- Fixed half of a variable-speed belt pulley on a milling spindle's drive; a hand brake also acts on it.
- Datum: the belt's middle plane on the axis. Distances run toward the brake, mm.
- Belt: 36 wide at its pitch line, each side leaning 11 degrees. The pitch radius varies from 37 to 93; at 63 the flank lies 18 from the datum.
- Drive hub: 40 across, with a key 12 wide standing 2.1 out of it. The face of a bearing's inner ring, 49 across, locates the disc at 46. The outer ring and its housing stand still, level with that face, out to radius 42.
- Brake: two inside shoes, linings at 74 radius when off, from 32 to 48. Shoes and fittings fill the space inward to radius 52.
- Surrounding housing: 119 radius.
- Up to 4,100 rpm; 28 N m from the belt.
- Dry, with belt and lining dust.
- One per machine, 2,500 a year.

One iron casting can be both belt cone and brake drum, since GJL-300 wears well against belt and lining. It is sand cast, turned, keyed and then balanced, because it runs at up to 4,100 rpm. The rim then moves at 44 m/s, and the hoop stress is about 7,200 x 44² = 14 MPa.

The cone is 204 mm across, so the belt's outside at 96 mm radius stays on it. Behind the cone I open a recess for the shoes and bore the drum to 75 mm radius. That leaves 1 mm to the linings and a 7 mm drum wall. The bore runs from 30 to 49 mm, past both edges of the linings.

The hub ends at 46 mm against the bearing ring. Its bore is 39.96 mm for a press fit on the 40 mm hub, so the disc can't rock on its key. The weak place is the hub's wall at the keyway's corners. The press fit takes part of the torque there, but its pressure also stretches that wall. A hub only as wide as the ring, 49 mm, would keep 1.3 mm at the corners, and a pressure of about 17 MPa would stretch it with 17 x 20 / 1.3 = 262 MPa; the sharp corners add to this, and GJL-300 breaks at about 300 MPa, so that hub could crack. I therefore make the hub 64 mm across up to 44 mm from the datum, which leaves 8.8 mm at the corners. The stiffer hub raises the pressure to about 28 MPa, but the stress falls to 28 x 20 / 8.8 = 64 MPa, and even three times that at the sharp corners stays below 200 MPa. The wider hub runs 20 mm inside the brake's parts and 2 mm clear of the bearing's outer ring and housing. Only its last 2 mm are 49 mm across, to touch the inner ring alone, and are bored to 40.5 mm so that the fit doesn't press on them.

The part in build123d (millimetres):

```python
"""Fixed spindle disc. Its back is the brake's drum."""

from math import acos, radians, sin, tan
from build123d import *

X, Y, Z, ORIGIN = Vector(1, 0, 0), Vector(0, 1, 0), Vector(0, 0, 1), (0, 0, 0)
ADD = Mode.ADD
CUT = Mode.SUBTRACT
BEARING = {6004: (20, 42, 12), 6007: (35, 62, 14), 6008: (40, 68, 15), 6011: (55, 90, 18), 6203: (17, 40, 12), 6204: (20, 47, 14),
           6206: (30, 62, 16), 6306: (30, 72, 19), 6908: (40, 62, 12), 7204: (20, 47, 14), 7207: (35, 72, 17)}
KEY = {15: (5, 5, 3), 17: (5, 5, 3), 22: (6, 6, 3.5), 24: (8, 7, 4), 40: (12, 6, 3.9), 58: (16, 10, 6)}  # DIN 6885 by shaft: width, height, depth; 40 is the low form, for a hollow shaft
PRESS = 0.04
KEY_PLAY, SLIDING_KEY_PLAY = 0.02, 0.2
PULLEY_BEARINGS = (291, 438)
VARI_Z = 352
VARI_PITCH_R = 63
VARI_W = 36
VARI_ANGLE = 11
SPINDLE_DISC_D = 204
DRUM_R = 75


def plane(origin=ORIGIN, way=Z, across=None):
    """A plane that looks along way; its x lies along across, or else along x (along y if way is x)."""
    if across is None:
        across = Y if abs(way.X) > 0.99 else X - way * way.X
    return Plane(origin, across, way)


def at(origin=ORIGIN, way=Z, across=None):
    return plane(origin, way, across).location


def outline(points):
    """A sketch through corners (u, v) or (u, v, radius)."""
    spots, turns = [Vector(p[0], p[1]) for p in points], []
    for k, p in enumerate(points):
        here = spots[k]
        if len(p) < 3 or not p[2]:
            turns.append([here])
            continue
        back, on = (spots[k - 1] - here).normalized(), (spots[(k + 1) % len(spots)] - here).normalized()
        half = acos(back.dot(on)) / 2
        turns.append([here + back * (p[2] / tan(half)), here + (back + on).normalized() * (p[2] / sin(half) - p[2]), here + on * (p[2] / tan(half))])
    edges = []
    for turn, following in zip(turns, turns[1:] + turns[:1]):
        if len(turn) == 3:
            edges.append(Edge.make_three_point_arc(*turn))
        if (turn[-1] - following[0]).length > 1e-6:
            edges.append(Edge.make_line(turn[-1], following[0]))
    return Face(Wire(edges))


def oblong(us, vs, r=0):
    return [(us[0], vs[0], r), (us[1], vs[0], r), (us[1], vs[1], r), (us[0], vs[1], r)]


def span(half, middle=0):
    return middle - half, middle + half


def across(axis, sketch, level):
    """The sketch set square to an axis; u and v are y, z across X; x, z across Y; x, y across Z."""
    face = outline(sketch) if isinstance(sketch, list) else sketch
    return Pos(axis * level) * ((Plane.YZ if axis == X else Plane.XZ if axis == Y else Plane.XY) * face)


def prism(axis, sketch, ends, mode=ADD):
    extrude(across(axis, sketch, min(ends)), abs(ends[1] - ends[0]), dir=axis, mode=mode)


def boss(places, way, d, length, mode=ADD):
    with Locations(*[at(p, way) for p in (places if isinstance(places, list) else [places])]):
        Cylinder(d / 2, length, align=(Align.CENTER, Align.CENTER, Align.MIN), mode=mode)


def bore(places, way, d, depth):
    boss(places, way, d, depth, CUT)


def turned(profile, origin=ORIGIN, way=Z, mode=ADD):
    """Revolves corners (r, z) or (r, z, radius)."""
    revolve(at(origin, way) * (Plane.XZ * outline(profile)), Axis(origin, way), mode=mode)


def keyway(d, ends, play=KEY_PLAY, angle=0):
    width, height, depth = KEY[d]
    prism(Z, Rot(Z=angle) * outline(oblong((0, d / 2 - depth + height + 0.3), span((width + play) / 2))), ends, CUT)


def cone_height(r):
    return VARI_W / 2 + (r - VARI_PITCH_R) * tan(radians(VARI_ANGLE))


def cone_disc(d, shaft, back, fit):
    """Origin in the belt's middle plane; back: the outline of its other side, from the rim inward; fit: the bore less the shaft."""
    root = shaft / 2 + 5
    profile = [(0, cone_height(root)), (root, cone_height(root)), (d / 2, cone_height(d / 2)), (d / 2, cone_height(d / 2) + 5, 1), *back, (0, back[-1][1])]
    with BuildPart() as p:
        turned(profile)
        bore(ORIGIN, Z, shaft + fit, 70)
        keyway(shaft, (0, 70), SLIDING_KEY_PLAY if fit > 0 else KEY_PLAY)
    return p.part


DRUM_HUB = VARI_Z - PULLEY_BEARINGS[0] - BEARING[6008][2]
DRUM_NOSE = (49, 40.5, DRUM_HUB - 2)  # the hub's end, which touches the bearing's inner ring alone: outside, bore and where it starts
DRUM_LIP, DRUM_FLOOR, DRUM_RECESS = 49, 30, [(DRUM_NOSE[0] / 2, 55), (DRUM_NOSE[0] / 2, DRUM_NOSE[2]), (32, DRUM_NOSE[2]), (32.5, 26, 3), (DRUM_R - 4, 26, 3), (DRUM_R - 3, 55)]  # where the boring starts and ends, and the recess as cast, with the hub's end turned

with BuildPart() as p:
    add(cone_disc(SPINDLE_DISC_D, 40, [(DRUM_R + 7, 31, 2), (DRUM_R + 7, DRUM_LIP), (40, DRUM_LIP), (40, DRUM_HUB)], -PRESS))
    turned(DRUM_RECESS, mode=CUT)
    turned(oblong((DRUM_R - 8, DRUM_R), (DRUM_FLOOR, DRUM_LIP)), mode=CUT)
    bore((0, 0, DRUM_HUB), -Z, DRUM_NOSE[1], DRUM_HUB - DRUM_NOSE[2])  # keeps the press fit off the thin end

result = p.part
```
